- End plate of a mopping head's hood: it closes the hood's end, holds the water inlet and carries the roller's hinged motor holder.
- Datum: the roller's axis, 30 mm above the floor. Coordinates are (rearward, up).
- Screw ports in the hood for 3.5 mm screws: (−43.5, 17.5), (−27, 31), (28, 34).
- Water gallery at (−17.5, 31.5); a 6 mm pipe, held in this part, feeds it.
- Holder: 42 mm in diameter on the axis. It comes in from below and swings 11° rearward about an upright pin 11.2 mm outside the plate's inner face. The swing must end there.
- A steel U-bracket for that pin, 54 mm wide, joins the outer face, centred on the axis; its back is 21.3 to 24.3 mm up.
- Drag: 33 N front to rear at the axis.
- Constantly wet. 1,500 a year.

A flat sheet does all of this. I laser-cut it from 2 mm stainless 304, which stands the water and can be both brazed to the pipe and welded to the bracket.

The main feature is a slot, open at the bottom, through which the holder comes in. In front it clears the 21 mm holder radius by 0.5 mm. At the rear, the tilted holder reaches 21 / cos 11° + 11.2 × tan 11° = 23.6 mm from the axis. I put the flank exactly there, so the plate itself ends the swing. The slot is 45 mm wide and its round top lies 22.5 mm above the axis.

This leaves a front leg 30 mm wide and a rear one of 9.4 mm. If the rear leg alone took the 33 N over 22.5 mm, it would see about 25 MPa.

The pipe's hole is reamed to 6.1 mm for brazing. The screw holes are 3.9 mm. The lower edge stays 14 mm above the floor.

The part in CadQuery (millimetres):

```python
"""Feed plate. The rear flank of its slot ends the holder's swing.
x runs rearward from 65 ahead of the roller's axis, y up from the floor, and z outward from the plate's inner face."""

import math
import cadquery as cq

MOP_Y = 65
MOP_Z = 30
HOOD_FRONT = 13
SHOULDER_Z = 67.5
PLATE_X, PLATE_T, PLATE_FOOT, PLATE_REAR = 110.8, 2, 14, 98
GALLERY = (47.5, 61.5)
HOOD_PORTS = (((21.5, 47.5), -45), ((38, 61), 120), ((93, 64), 90))  # screw ports and the way they open
HOLDER_D = 42
HINGE_X = 122
SWING = 11
PIPE_D = 6
CLEAR = {2.2: 2.4, 3: 3.4, 3.5: 3.9, 4: 4.5, 5: 5.5, 6: 6.6, 8: 8.5}


def lean(height, angle):
    return height * math.tan(math.radians(angle))


HOLDER_SWEEP = HOLDER_D / 2 / math.cos(math.radians(SWING)) + lean(HINGE_X - PLATE_X, SWING)

front = HOLDER_D / 2 + 0.5
slot_width = front + HOLDER_SWEEP

plate = (
    cq.Workplane("XY")
    .polyline([
        (HOOD_FRONT + 0.5, PLATE_FOOT),
        (PLATE_REAR, PLATE_FOOT),
        (PLATE_REAR, SHOULDER_Z),
        (32, SHOULDER_Z),
        (HOOD_FRONT + 0.5, 49),
    ])
    .close()
    .extrude(PLATE_T)
    .edges("|Z and (<X or >X)")
    .fillet(4)
    .edges(cq.selectors.NearestToPointSelector((32, SHOULDER_Z, PLATE_T / 2)))
    .fillet(6)
)

plate = (
    plate.faces(">Z")
    .workplane(origin=(0, 0, 0))
    .pushPoints([place for place, way in HOOD_PORTS])
    .hole(CLEAR[3.5])
    .pushPoints([GALLERY])
    .hole(PIPE_D + 0.1)
    .pushPoints([(MOP_Y + (HOLDER_SWEEP - front) / 2, 0)])
    .slot2D(2 * MOP_Z + slot_width, slot_width, 90)
    .cutThruAll()
)

result = plate
```
